A serving tray rests on a flat frame, and this is the frame's front cross member. Two aluminium rails, 30 wide and 20 high, meet its rear face at 140 mm to each side of its middle. Their tops and its top must lie level, because a thin plate is bonded across them all.

Worst case, a guest leans on the tray's front midway between the rails; with its share of the food, that's 250 N down. From below hangs a light box of sensors, by M4 fixings at 88 mm to each side. Only the underside can be reached for those. The box's walls and seal also surround the member: keep within 197 mm to each side and 12 mm ahead of its centre line. It's steamy up there. 150 a year.

Take 250 N at mid-span on rails 280 mm apart: 250 × 280 / 4 = 17.5 N m. A 20 by 20 tube with 2 mm walls has a section modulus of about 725 mm³, so it sees some 24 MPa. That leaves a good margin even where welding has softened the metal.

The height follows from the rails, 20 mm, so the tops come level without packing. The material follows from them too: 6061-T6 welds to aluminium rails, and paint is enough against steam.

I saw it to 390 mm, which supports the plate almost to the box's walls and leaves 2 mm to the limit each side. The only machining is two 6 mm holes in the lower wall, 88 mm from the middle, for M4 rivet nuts. They are set from below, so nobody has to reach inside the tube. The top stays whole for the glue.

CAD program (CadQuery, mm):

```python
"""Carrier beam."""

import cadquery as cq

RIVET_NUT_D = 6
TUBE_CORNER = 3
CARRIER_H = 20
CARRIER_WALL = 2
CARRIER_BEAM_HALF = 195
BEAM_SPACER_X = 88


def carrier_tube(width, length):
    inside = (
        cq.Workplane("XY")
        .box(length, width - 2 * CARRIER_WALL, CARRIER_H - 2 * CARRIER_WALL)
        .edges("|X")
        .fillet(TUBE_CORNER - CARRIER_WALL)
    )
    return (
        cq.Workplane("XY")
        .box(length, width, CARRIER_H)
        .edges("|X")
        .fillet(TUBE_CORNER)
        .cut(inside)
    )


CARRIER_BEAM_HOLES = [(s * BEAM_SPACER_X, 0) for s in (1, -1)]

# through the bottom wall only
bores = (
    cq.Workplane("XY", origin=(0, 0, -CARRIER_H / 2 - 3))
    .pushPoints(CARRIER_BEAM_HOLES)
    .circle(RIVET_NUT_D / 2)
    .extrude(8)
)

beam = carrier_tube(CARRIER_H, 2 * CARRIER_BEAM_HALF).cut(bores)

result = beam
```
